This axle stands still while a robot's wheel turns round it, and it carries the stator of the motor in the wheel and leads its heat to the hull. Distances run outward from the hull's face. A 25 mm bore with an O-ring at 1.5 holds the axle from −10 to 17; two M8 set screws, tightened to 10 N m, press on it at 8.5, 30 degrees either side of straight down. Then come a seal sleeve of 25.02 mm bore up to 27, a 25 × 42 × 9 bearing up to 36, the stator's carrier (17 mm bore, 46 to 60, with a 5 × 5 × 8 key on top, centred at 55), a 1 mm spring washer from 74 and a 12 × 28 × 8 bearing from 75. Both bearings slide on. Five leads of 2 to 3 mm enter from above and below between 37 and 45, through a 0.4 mm insulating sleeve, and leave at the inner end, where their socket is glued in by an 11.94 mm spigot. An M6 guide rod screws into the tip during assembly. The inner bearing brings up to 0.77 kN, the outer one 0.69 kN and the motor 13 N m; 240 a year.

The set screws choose the alloy. At 10 N m each pushes with about 10 / (0.2 × 0.008) = 6.3 kN on the screw's standard 5.5 mm flat tip, or 260 MPa. That is close to the yield of 6061, so I use 7075-T6, which still conducts heat well.

Bending is mild. The outer bearing brings 0.69 kN, and 28 mm away at the key seat that gives 19 N m on 380 mm³, about 50 MPa.

The axle is turned in steps: 24.98 mm, a 28 mm collar from 36 to 46, a 17.05 mm press seat for the carrier, and an 11.98 mm tip. The collar stops both the inner bearing and the carrier. It is also the thickest place, so the 11 × 8 mm windows for the leads are milled there, into a 12 mm bore.

The flats are sunk 1.2 mm, which keeps screw marks from scraping the bore and holds the axle endways. A 20 degree taper leads the inner end through the O-ring.

The model, in CadQuery:

```python
"""Axle. Stout and of aluminium, as it leads the stator's heat to the hull. z runs outward from the hull's face, x up."""

import math
import cadquery as cq

PILOT_L = 10
SET_Z = 8.5
SET_ANGLES = (150, 210)
FLAT_R = 11.3
FLAT_W = 9
AXLE_D, AXLE_NECK, AXLE_TIP, AXLE_BORE, AXLE_Z0, AXLE_Z1 = 24.98, 16.9, 11.98, 12, -PILOT_L, 82.5  # the inner rings slide on the standing axle
AXLE_LEAD = (2.5, 0.9)  # 20 degrees into the O-ring
MANDREL_D, MANDREL_DEPTH = 6, 10  # thread for the rod that guides the stator into the magnets
COLLAR_D, COLLAR_Z, LEAD_SLOT_W, LEAD_SLOT_Z, LEAD_SLOT_R = 28, (36, 46), 11, (37, 45), 3
KEY_W = 5
KEY_L = 8
KEY_Z = 55
KEY_SEAT = 5.5
CARRIER_SEAT = 17.05
CARRIER_HUB_END = 60
SHELL_FLOOR = 74
PITCH = {3: 0.5, 4: 0.7, 5: 0.8, 6: 1, 8: 1.25}


def polar(r, angle):
    return r * math.cos(math.radians(angle)), r * math.sin(math.radians(angle))


def radial(angle, r, z):
    """A place on a round piece, with z outward along a radius."""
    return cq.Plane(origin=(*polar(r, angle), z), xDir=(0, 0, 1), normal=(*polar(1, angle), 0))


def turned(*points):
    """A round piece from its half section (radius, z)."""
    return cq.Workplane("XZ").polyline(points).close().revolve(360, (0, 0, 0), (0, 1, 0))


AXLE_OUTSIDE = [(AXLE_D / 2 - AXLE_LEAD[1], AXLE_Z0), (AXLE_D / 2, AXLE_Z0 + AXLE_LEAD[0]), (AXLE_D / 2, COLLAR_Z[0]), (COLLAR_D / 2, COLLAR_Z[0]),
                (COLLAR_D / 2, COLLAR_Z[1]), (CARRIER_SEAT / 2, COLLAR_Z[1]), (CARRIER_SEAT / 2, CARRIER_HUB_END - 1), (AXLE_NECK / 2, CARRIER_HUB_END),
                (AXLE_NECK / 2, SHELL_FLOOR), (AXLE_TIP / 2, SHELL_FLOOR), (AXLE_TIP / 2, AXLE_Z1 - 1), (AXLE_TIP / 2 - 0.3, AXLE_Z1)]

axle = turned(*AXLE_OUTSIDE, (0, AXLE_Z1), (0, LEAD_SLOT_Z[1]), (AXLE_BORE / 2, LEAD_SLOT_Z[1]), (AXLE_BORE / 2, AXLE_Z0))

for angle in SET_ANGLES:
    axle = axle.cut(cq.Workplane(radial(angle, FLAT_R, SET_Z)).rect(FLAT_W, AXLE_D).extrude(AXLE_D))

lead_slot = (  # the leads leave the bore here
    cq.Workplane("XY")
    .box(2 * COLLAR_D, LEAD_SLOT_W, LEAD_SLOT_Z[1] - LEAD_SLOT_Z[0])
    .edges("|X")
    .fillet(LEAD_SLOT_R)
    .translate((0, 0, sum(LEAD_SLOT_Z) / 2))
)
key_seat = cq.Workplane("YZ", origin=(KEY_SEAT, 0, KEY_Z)).slot2D(KEY_L, KEY_W, 90).extrude(KEY_W)
axle = axle.cut(lead_slot).cut(key_seat)

# a blind tapped hole, with three pitches of core hole beyond the thread
axle = (
    axle.faces(">Z")
    .workplane(origin=(0, 0, AXLE_Z1))
    .cboreHole(MANDREL_D - PITCH[MANDREL_D], MANDREL_D, MANDREL_DEPTH, MANDREL_DEPTH + 3 * PITCH[MANDREL_D])
)

result = axle
```
